- The front face of a toy camera drone, holding its two lamps. Millimetres: x from the mid-plane, nose −y, z up.
- It fills the mouth between two shells, about 53 wide and 13 high, from z 50.3 up. The shells' front edge runs from y −92 in the middle to y −84 at the lamps.
- Lamp lenses: centred at (±22, z 56), looking 15° outward; 5 across, with a dome that stands 1.3 in front of its seat and a 3.6 stem pointing straight back.
- Lamp board: front face at y −77.3, two 1.4 screws at (±11, z 57.2). Its 3 mm LEDs reach forward to y −82.5.
- Lower shell's rib: 14 wide, y −78.7 to −77.4, top at z 53.6. It must keep the fascia from sliding fore and aft.
- Takes knocks from walls and furniture.
- 200,000 a year.

Two lamps have to be held and a curved mouth filled, so the fascia is a hollow ABS moulding with a 1.0 mm wall. It is drawn along the lamps' stems, and the stem holes and screw bosses need no slides.

It has no screws of its own to the shells. Its outline follows their inside with 0.1 to 0.2 mm of play, so they trap it when they close. Its back edge ends at y −79.0, and the lamp board sits 1.7 mm behind that. The lower shell's 1.3 mm rib stands in this gap and locks both fore and aft, with 0.4 mm of play.

Each lens lies in a recess inside a rounded rim of 8.6 x 9.8 mm. The rim stands 1.2 mm proud at mid-height and leans forward to 1.9 mm at the top, so a flat upright wall meets the rim before the lens. The band between the lamps stands further forward still.

The part in CadQuery (millimetres):

```python
"""Nose fascia."""

import math
import cadquery as cq

SIDES = (1, -1)  # left, right
WALL, DRAFT, PIN_DRAFT, PLAY = 0.9, 0.7, 0.6, 0.1
SHUT_OFF = 3.5
FAR = 120  # reach of a cut that goes right through
PILOT = 1.1
BOSS = 3.2
CANOPY = [(-94, 14.4, 62.2, 0.6, 0.7, 27.3, -0.6, 56), (-82, 15.0, 63.9, 0.7, 1.2, 27.8, -0.5, 56), (-66, 15.9, 66.0, 1.0, 1.4, 28.6, 0, 56.5),
          (-48, 16.3, 66.9, 1.3, 1.4, 28.8, 0.4, 56.5), (-31, 16.0, 66.8, 1.5, 1.4, 28.0, 1.8, 56.5), (-20, 15.2, 66.2, 1.7, 1.5, 22.2, 3.8, 56.5),
          (-8, 14.0, 65.2, 1.7, 1.6, 16.9, 3.4, 57), (12, 13.3, 63.1, 1.6, 1.6, 16.9, 2.6, 57), (36.5, 12.6, 59.7, 1.2, 1.5, 16.9, 2.2, 54.5)]
SHELL_WALL = 0.95
BEVEL = 58
FULLNESS = 0.75
CREST, CREST_REACH, CREST_MORE = -40, 22, 0.4  # the upper shell's crown is thicker around y -40
LAMP, LAMP_FACET, LAMP_TURN = (22, 56), -84, 15
NOSE = [(0, -92, 90), (15.4, -90.8, 3), *[(x, LAMP_FACET + (x - LAMP[0]) * math.tan(math.radians(LAMP_TURN)), r) for x, r in ((18, 2), (32, 0))]]
TRAY = [(-94, 27.3, 52.5, 5.4), (-82, 27.8, 49.5, 5.4), (-66, 28.6, 45.4, 5.4), (-48, 28.8, 40.1, 4.4), (-31, 28, 36, 3), (-5, 28, 30, 3)]
SIDE_WALL = 1.15
FASCIA_BACK, FASCIA_FOOT, FASCIA_WALL, FASCIA_SINK = -78.8, 50.3, 1.0, 0.3
BAND_UNDER, BAND_ACROSS = [(-100, 58.6), (-80, 51.2)], [(21.2, 45), (14.2, 57), (14.2, 65)]  # the band between the lamps is cut back underneath
POD, POD_ROUND, POD_RIM, POD_RISE, POD_LEAN = (8.6, 9.8), 3.9, 1.1, 1.2, 8  # the rounded rim of a lamp; it leans out at the top, as a hood
LENS_RIM = 0.7
LENS_STEM = (3.6, 1.6)
LAMP_BOARD_Y = -77.3
LAMP_SCREW = 11
LAMP_SCREW_UP = 1.2


def tan(angle):
    return math.tan(math.radians(angle))


def whole(half):
    """A plan from its left half, nose first."""
    return [*half, *[(-c[0], *c[1:]) for c in reversed(half) if c[0]]]


def oblong(width, length, radius=0, at=(0, 0)):
    return [(at[0] + u * width / 2, at[1] + v * length / 2, radius) for u, v in ((1, -1), (1, 1), (-1, 1), (-1, -1))]


def outline(corners, plane="XY", offset=0, inset=0):
    """A closed wire through corners (u, v) or (u, v, radius), drawn smaller by inset."""
    if sum(a[0] * b[1] - b[0] * a[1] for a, b in zip(corners, [*corners[1:], corners[0]])) < 0:
        corners = corners[::-1]
    points, arcs = [cq.Vector(*c[:2]) for c in corners], []
    for k, corner in enumerate(corners):
        before, after = (points[k] - points[k - 1]).normalized(), (points[(k + 1) % len(points)] - points[k]).normalized()
        turn = math.atan2(before.cross(after).z, before.dot(after))
        inward = cq.Vector(-before.y - after.y, before.x + after.x).normalized()
        tip = points[k] + inward * (inset / math.cos(turn / 2))
        radius = max(corner[2] - math.copysign(1, turn) * inset, 0.2) if len(corner) > 2 and corner[2] else 0
        run, rise = radius * math.tan(abs(turn) / 2), math.copysign(radius * (1 / math.cos(turn / 2) - 1), turn)
        arcs.append((tip - before * run, tip + inward * rise, tip + after * run) if radius else (tip,))
    sketch = cq.Workplane(plane).workplane(offset=offset).moveTo(arcs[0][0].x, arcs[0][0].y)
    for k, arc in enumerate(arcs):
        if k:
            sketch = sketch.lineTo(arc[0].x, arc[0].y)
        if len(arc) == 3:
            sketch = sketch.threePointArc((arc[1].x, arc[1].y), (arc[2].x, arc[2].y))
    return sketch.close()


def drafted(corners, z0, z1, inset, draft, plane):
    """A solid whose wall narrows from z0 to z1."""
    wires = [outline(corners, plane, z0, inset).val(), outline(corners, plane, z1, inset + abs(z1 - z0) * tan(draft)).val()]
    return cq.Workplane(obj=cq.Solid.makeLoft(wires, True))


def blended(rows, count):
    """Rows at even steps, on curves through the given ones that never overshoot."""
    steps = [math.hypot(b[0] - a[0], max(abs(v - u) for u, v in zip(a[1:], b[1:])) / 2) for a, b in zip(rows, rows[1:])]
    rates = [[(v - u) / h for u, v in zip(a, b)] for a, b, h in zip(rows, rows[1:], steps)]
    slopes = [rates[0], *([2 * p * q / (p + q) if p * q > 0 else 0 for p, q in zip(a, b)] for a, b in zip(rates, rates[1:])), rates[-1]]
    out = []
    for i in range(count):
        s, k = sum(steps) * i / (count - 1), 0
        while k < len(steps) - 1 and s > steps[k]:
            s, k = s - steps[k], k + 1
        t, h = s / steps[k], steps[k]
        out.append([(1 + 2 * t) * (1 - t) ** 2 * a + t * (1 - t) ** 2 * h * p + t * t * (3 - 2 * t) * b + t * t * (t - 1) * h * q
                    for a, b, p, q in zip(rows[k], rows[k + 1], slopes[k], slopes[k + 1])])
    return out


def canopy_section(y, crease, z, crown, bevel, half, shoulder, side, wall, taper):
    """Crown, bevel, shoulder and side at y, drawn smaller by wall. taper: how fast the side runs in, in plan."""
    lean = tan(DRAFT + 0.2)
    line = [cq.Vector(*p) for p in ((crease / 2, z + crown), (crease, z), (crease + bevel / tan(BEVEL), z - bevel),
                                    (half - 0.25, z - bevel - shoulder), (half, side), (half + (side - 25) * lean, 25))]
    normals = [cq.Vector((b - a).y, -(b - a).x).normalized() for a, b in zip(line, line[1:])]
    shifts = [(m + n) * (wall / (1 + m.dot(n))) for m, n in zip(normals, [*normals[1:], normals[-1]])]
    edge = [p + cq.Vector(s.x * (math.hypot(SIDE_WALL / SHELL_WALL, taper) if k > 1 else 1), s.y) for k, (p, s) in enumerate(zip(line[1:], shifts))]
    top, foot, corner, start, low = edge
    profile = [top, foot, foot + (corner - foot) * FULLNESS, start + (corner - start) * FULLNESS, start, low]
    left, right = [[cq.Vector(s * p.x, y, p.y) for p in profile] for s in SIDES]
    thicker = wall * (0.1 + CREST_MORE * math.exp(-((y - CREST) / CREST_REACH) ** 2))
    return cq.Wire.assembleEdges([
        cq.Edge.makeBezier([right[0], cq.Vector(0, y, top.y + 2 * crown - thicker), left[0]]),
        cq.Edge.makeLine(left[0], left[1]),
        cq.Edge.makeBezier(left[1:5]),
        cq.Edge.makeLine(left[4], left[5]),
        cq.Edge.makeLine(left[5], right[5]),
        cq.Edge.makeLine(right[5], right[4]),
        cq.Edge.makeBezier(right[4:0:-1]),
        cq.Edge.makeLine(right[1], right[0]),
    ])


def canopy(wall=0):
    rows = blended(CANOPY, 36)
    tapers = [(b[5] - a[5]) / (b[0] - a[0]) for a, b in zip([rows[0], *rows], [*rows[1:], rows[-1]])]
    # the room ends short of the step before the tail cap
    rows[-1] = [b + (a - b) * 1.5 * wall / (rows[-1][0] - rows[-2][0]) for a, b in zip(*rows[-2:])]
    return cq.Workplane(obj=cq.Solid.makeLoft([canopy_section(*row, wall, taper) for row, taper in zip(rows, tapers)]))


def keel(wall=0):
    """The lower shell's rounded section, which deepens from the lamps toward the tail."""
    more = wall * (SIDE_WALL / WALL - 1.07)  # its upright sides are thicker than its floor
    sections = [outline(whole([(half - (55 - z) * tan(DRAFT) - more, z, radius), (half + 10 * tan(DRAFT) - more, 65)]), "XZ", -y, wall * 1.07)
                for y, half, z, radius in blended(TRAY, 14)]
    return cq.Workplane(obj=cq.Solid.makeLoft([sketch.val() for sketch in sections]))


def band_cut(wall=0):
    """What is cut away under the band between the lamps, from fascia and lower shell alike."""
    (y0, z0), (y1, z1) = BAND_UNDER
    under = outline([(y0, z0), (y1, z1), (y1, 46), (y0, 46)], "YZ", inset=-wall).extrude(FAR, both=True)
    return under.intersect(drafted(whole(BAND_ACROSS), -y0 + 2, -y1 - 2, -wall - (y1 - y0 + 2) * tan(SHUT_OFF), SHUT_OFF, "XZ"))


def nose_form(wall=0):
    """All that lies behind the fascia's face, or with wall behind its back."""
    return outline(whole([*NOSE, (NOSE[-1][0], -50)]), "XY", 30, FASCIA_SINK + wall).extrude(60)


LAMP_FACE = LAMP_FACET + FASCIA_SINK / math.cos(math.radians(LAMP_TURN)) - LENS_RIM  # y of a lens's middle


def lamp_slab(front, back):
    """All that lies between two planes parallel to a lamp's facet; the origin is the middle of the lens's face."""
    slab = [(u, u * tan(LAMP_TURN) + v) for u, v in ((-6, front), (6, front), (6, back), (-6, back))]
    return outline(slab, "XY", -8).extrude(16)


def lamp_pod():
    """The left lamp's rim, and the recess in it."""
    shape, front = oblong(*POD, POD_ROUND, LAMP), LAMP_FACE + LENS_RIM - POD_RISE
    hood = cq.Plane(origin=(LAMP[0], front, LAMP[1]), xDir=(1, tan(LAMP_TURN), 0), normal=(tan(LAMP_TURN), -1, -tan(POD_LEAN)))
    rim = (
        drafted(shape, 80, 90, -0.06, 1, "XZ")
        .cut(cq.Workplane(hood).rect(40, 40).extrude(20))
        .cut(nose_form(FASCIA_WALL / 2))
    )
    recess = drafted(shape, 90, 80, POD_RIM - 0.1, 1, "XZ").intersect(lamp_slab(-5, LENS_RIM).translate((LAMP[0], LAMP_FACE, LAMP[1])))
    return rim, recess


rim, recess = lamp_pod()

# for the lamp board
screw = (LAMP_SCREW, LAMP_BOARD_Y, LAMP[1] + LAMP_SCREW_UP)
length = LAMP_BOARD_Y - NOSE[0][1]
bosses = (
    cq.Workplane(obj=cq.Solid.makeCone(BOSS / 2, BOSS / 2 + length * tan(PIN_DRAFT), length, cq.Vector(*screw), cq.Vector(0, -1, 0)))
    .cut(cq.Workplane("XZ", origin=screw).circle(PILOT / 2).extrude(8))
    .mirror("YZ", union=True)
    .intersect(nose_form(FASCIA_WALL / 2))
    .cut(band_cut(FASCIA_WALL / 2))
)

room = nose_form(FASCIA_WALL).cut(band_cut(FASCIA_WALL))

stems = (
    cq.Workplane("XZ", origin=(0, LAMP_FACE + 3, LAMP[1]))
    .pushPoints([(side * LAMP[0], 0) for side in SIDES])
    .circle((LENS_STEM[0] + PLAY) / 2)
    .extrude(4)
)

# it fills the mouth that the two shells leave
fascia = (
    outline(oblong(FAR, 30, at=(0, FASCIA_FOOT + 15)), "XZ", -FASCIA_BACK)
    .extrude(20)
    .intersect(nose_form())
    .intersect(keel(WALL + PLAY))
    .intersect(canopy(SHELL_WALL + 1.5 * PLAY))
    .cut(band_cut())
    .cut(room)
    .union(bosses)
    .union(rim)
    .union(rim.mirror("YZ"))
    .cut(recess)
    .cut(recess.mirror("YZ"))
    .cut(stems)
)

result = fascia
```
